The larger half of a servo's fourth compound gear takes its drive from a 10-tooth steel pinion, module 0.4, 20° pressure angle, profile shift +0.4, on an axis 7.2 mm away. It passes 0.38 N m at stall to the 15-tooth pinion on which it is fixed. That pinion has module 0.4 and shift +0.3, and its teeth are turned down to 6.3 mm over the tips where the wheel sits. Taking the top of the output gear below as zero, the next wheel above starts at 2.6 mm; neither may be touched, with 0.1 mm of float at the output gear and 0.05 at the others. Backlash should stay near 0.016 mm, since it shows at the control surface. Crashes and stalls are frequent. 20,000 a year.

The centres fix the teeth: 2 x 7.2 / 0.4 = 36 in all, so this wheel has 26, with a shift of -0.4 to match the pinion. The tooth force is 0.38 N m / 5.2 mm, about 73 N. Of the 2.6 mm between its neighbours I use 2.0 for the face and leave 0.3 at each side. The tooth root then sees about 300 MPa, which calls for hardened 42CrMo4.

The blank is punched from strip, broached and hobbed. Moulded or sintered teeth would scatter by more than the backlash allowed.

The hole has 15 notches in the form of the pinion's own teeth. They are 0.02 mm tight across each tooth and 0.05 clear over its tip, so the press acts on the flanks and does not squeeze the pinion's bore. The notches carry the torque at about 14 MPa, and 1.3 mm of steel is left between them and the tooth roots.

The part in CadQuery (millimetres):

```python
"""Fourth wheel. Its underside is z = 0 here, 0.3 above the top of the output gear's teeth.

Mesh.z, CompoundGear.bottom and BUSH_TOP count from the servo's underside, where the top of those teeth is at 16.6.
"""

import math
import cadquery as cq


class Gear:
    """Involute teeth, 2.25 modules deep, with one tooth on +x; backlash is what each is cut thin by."""

    def __init__(self, module, teeth, shift, backlash, pressure_angle=20.0):
        self.module = module
        self.teeth = teeth
        self.shift = shift
        self.backlash = backlash
        self.pressure_angle = pressure_angle

    @property
    def tip_d(self):
        return self.module * (self.teeth + 2 + 2 * self.shift)

    @property
    def root_d(self):
        return self.module * (self.teeth - 2.5 + 2 * self.shift)

    @property
    def base_d(self):
        return self.module * self.teeth * math.cos(math.radians(self.pressure_angle))

    def half_tooth(self, d):
        """Degrees from a tooth's middle to its flank, on the diameter d."""
        alpha, local = math.radians(self.pressure_angle), math.acos(min(self.base_d / d, 1))
        thickness = self.module * (math.pi / 2 + 2 * self.shift * math.tan(alpha)) - self.backlash
        return math.degrees(thickness / (self.module * self.teeth) + math.tan(alpha) - alpha - math.tan(local) + local)


class Mesh:
    """A pinion and the wheel that it drives; z, face and coat are the wheel's, and backlash is what the coat leaves."""

    def __init__(self, module, pinion_teeth, wheel_teeth, shift, z, face, backlash, coat=0.0):
        self.module = module
        self.pinion_teeth = pinion_teeth
        self.wheel_teeth = wheel_teeth
        self.shift = shift
        self.z = z
        self.face = face
        self.backlash = backlash
        self.coat = coat

    @property
    def pinion(self):
        return Gear(self.module, self.pinion_teeth, self.shift, self.backlash / 2)

    @property
    def wheel(self):
        growth = self.coat / math.cos(math.radians(self.pinion.pressure_angle))  # half of the coat grows outward, on both flanks
        return Gear(self.module, self.wheel_teeth, -self.shift, self.backlash / 2 + growth)


class CompoundGear:
    """The wheel of one mesh, pressed onto the turned-down teeth of the next mesh's pinion."""

    def __init__(self, driven, drives, bottom, seat_d, bore_d, pin_hole_d):
        self.driven = driven
        self.drives = drives
        self.bottom = bottom  # of the pinion, in the servo
        self.seat_d = seat_d
        self.bore_d = bore_d  # of the wheel, between its notches: clear of the pinion's root fillets
        self.pin_hole_d = pin_hole_d  # of the pinion, reamed


FOURTH_MESH = Mesh(0.4, 10, 26, 0.4, 16.9, 2.0, 0.016)
FINAL_MESH = Mesh(0.4, 15, 34, 0.3, 12.8, 3.8, 0.016, coat=0.025)  # hard anodised
END_PLAY = 0.05
BUSH_TOP = 12.7
PIN_HOLE_D = 2.0
FOURTH_GEAR = CompoundGear(FOURTH_MESH, FINAL_MESH, BUSH_TOP + END_PLAY, 6.3, 5.7, PIN_HOLE_D)
SERRATION_PRESS, SERRATION_TIP_GAP = 0.02, 0.05  # a side fit: tight across each tooth and clear over its tip, which spares the pinion's bore


def polar(r, degrees):
    return r * math.cos(math.radians(degrees)), r * math.sin(math.radians(degrees))


def tooth_outline(gear):
    """A whole gear in plan: involute flanks, radial below the base circle."""
    pitch, start_d = 360 / gear.teeth, gear.base_d
    flank = [start_d + (gear.tip_d - start_d) * (k / 5) ** 1.5 for k in range(6)]
    root_r, foot = gear.root_d / 2, gear.half_tooth(start_d)
    outline = cq.Workplane("XY").moveTo(*polar(root_r, -foot))
    for middle in (k * pitch for k in range(gear.teeth)):
        rising = [polar(d / 2, middle - gear.half_tooth(d)) for d in flank]
        falling = [polar(d / 2, middle + gear.half_tooth(d)) for d in reversed(flank)]
        outline = (
            outline.lineTo(*rising[0])
            .spline(rising[1:], includeCurrent=True)
            .threePointArc(polar(gear.tip_d / 2, middle), falling[0])
            .spline(falling[1:], includeCurrent=True)
            .lineTo(*polar(root_r, middle + foot))
            .threePointArc(polar(root_r, middle + pitch / 2), polar(root_r, middle + pitch - foot))
        )
    return outline.close()


def serration(gear):
    """The hole in a compound gear's wheel: a notch for each turned-down tooth of its pinion, in that tooth's own form."""
    pinion, face = gear.drives.pinion, gear.driven.face
    notch = Gear(pinion.module, pinion.teeth, pinion.shift, pinion.backlash + SERRATION_PRESS)
    flat_to_corner = 1 / math.cos(math.pi / pinion.teeth)
    # flat floors over the tips, and flat lands between the notches
    floors = (
        cq.Workplane("XY")
        .polygon(pinion.teeth, (gear.seat_d + 2 * SERRATION_TIP_GAP) * flat_to_corner)
        .extrude(face)
        .rotate((0, 0, 0), (0, 0, 1), 180 / pinion.teeth)
    )
    lands = cq.Workplane("XY").polygon(pinion.teeth, gear.bore_d * flat_to_corner).extrude(face)
    return tooth_outline(notch).extrude(face).intersect(floors).union(lands)


gear = FOURTH_GEAR

wheel = tooth_outline(gear.driven.wheel).extrude(gear.driven.face).cut(serration(gear))

result = wheel
```
